A thruster of an underwater vehicle needs a foot that joins three things: the motor, the nozzle round its propeller and the vehicle's cross member. Datum: the motor's axis and the shoulder of its end cap; height runs toward the propeller.

- Above the shoulder the cap has a round neck, 35.86 mm across and 15 mm long. The shoulder is 45 mm across.
- A wire bail holds the motor together. Its two legs, threaded M3, pass 24.3 mm to each side of the axis, end 13 mm above the shoulder and take nuts 4 mm high. They must pull motor and foot together.
- The cross member's face is 57 mm from the axis, parallel to the bail's plane. Two M4 screws come through it at height 7.5, 25 mm apart.
- The nozzle sits at height 15 with two M3 screws, 50.5 mm from the axis toward the cross member and 38 mm apart. It must be centred on the propeller.
- Thrust is 22 N along the axis. Sea water; 600 a year.

All three joints must agree for the propeller to run true in its nozzle, so they belong in one piece, milled from 6061-T6 plate and hard anodised.

A collar with a 36 mm bore drops over the neck and is 15 mm high, level with the neck's end. Two ears, 7 mm thick, take the bail's legs. With the 4 mm nut on top, 2 mm of thread still shows, and tightening the nuts clamps collar and motor together.

A stem 12 mm wide leads to a head 48 mm across, whose end face meets the cross member at 57 mm. Thrust bends the stem by at most 22 × 0.057 = 1.3 N m, or about 3 MPa, so its size comes from handling and machining, not from load.

The head has two M4 threads in its end. On top it has two M3 threads inside 6 mm recesses; matching pilots on the nozzle enter these and centre it, which screws in clearance holes would not do.

The model, in CadQuery:

```python
"""Pylon. A collar on the tail cap's neck, with two ears for the bail and the arm that carries thruster and nozzle.
The origin is on the motor's axis, 11 below the cap's shoulder; x points to the cross member, and z to the propeller."""

import cadquery as cq

BODY_D = 45
TAIL_FLANGE, TAIL_L, TAIL_NECK = 11, 26, 36
BAIL_Y = 24.3
PYLON_H, PYLON_STEM, PYLON_HEAD, PYLON_HEAD_H, PYLON_SCREW, PYLON_EAR, EAR_T = 57, 12, 48, 13, 12.5, 5, 7
NOZZLE_SCREWS = [(50.5, -19), (50.5, 19)]
NOZZLE_PILOT = (6, 2)
PITCH = {2: 0.4, 2.5: 0.45, 3: 0.5, 4: 0.7, 5: 0.8, 6: 1, 8: 1.25, 10: 1.5}
CLEAR = {2: 2.4, 2.5: 2.9, 3: 3.4, 4: 4.5, 5: 5.5, 6: 6.6}
SIDES = (1, -1)


def tapped(work, points, d, depth, spare=3):
    """A blind thread, with its core hole some pitches deeper."""
    work = work.pushPoints(points).hole(d, depth)
    return work.pushPoints(points).hole(round(d - PITCH[d], 2), depth + spare * PITCH[d])


PYLON_Z = (TAIL_FLANGE + TAIL_L) / 2

thick, head = TAIL_L - TAIL_FLANGE, PYLON_H - PYLON_HEAD_H
foot = cq.Workplane("XY", origin=(0, 0, TAIL_FLANGE))

outline = (
    foot.circle(BODY_D / 2 - 1.5)
    .extrude(thick)
    .union(foot.box(PYLON_H, PYLON_STEM, thick, centered=(False, True, False)))
    .union(foot.center(head, 0).box(PYLON_HEAD_H, PYLON_HEAD, thick, centered=(False, True, False)))
    .edges("|Z")
    .filter(lambda e: abs(abs(e.Center().y) - PYLON_STEM / 2) < 0.01 and e.Center().x < head + 0.01)
    .fillet(5.5)
    .edges("|Z")
    .filter(lambda e: abs(abs(e.Center().y) - PYLON_HEAD / 2) < 0.01)
    .fillet(1.5)
)

ears = (
    foot.circle(BODY_D / 2 - 1.5)
    .extrude(EAR_T)
    .union(foot.slot2D(2 * BAIL_Y + 2 * PYLON_EAR, 2 * PYLON_EAR, 90).extrude(EAR_T, combine=False))
    .edges("|Z")
    .filter(lambda e: abs(abs(e.Center().x) - PYLON_EAR) < 0.01 and abs(e.Center().y) < BAIL_Y - 1)
    .fillet(3.5)
)

pylon = (
    outline.union(ears)
    .copyWorkplane(cq.Workplane("XY", origin=(0, 0, TAIL_L)))
    .circle(TAIL_NECK / 2)
    .cutThruAll()
    .pushPoints([(0, s * BAIL_Y) for s in SIDES])
    .hole(CLEAR[3])
    .pushPoints(NOZZLE_SCREWS)
    .cboreHole(3, NOZZLE_PILOT[0], NOZZLE_PILOT[1] + 0.3)
)
pylon = tapped(
    pylon.copyWorkplane(cq.Workplane("YZ", origin=(PYLON_H, 0, PYLON_Z))),
    [(s * PYLON_SCREW, 0) for s in SIDES],
    4,
    9.5,
)

result = pylon
```
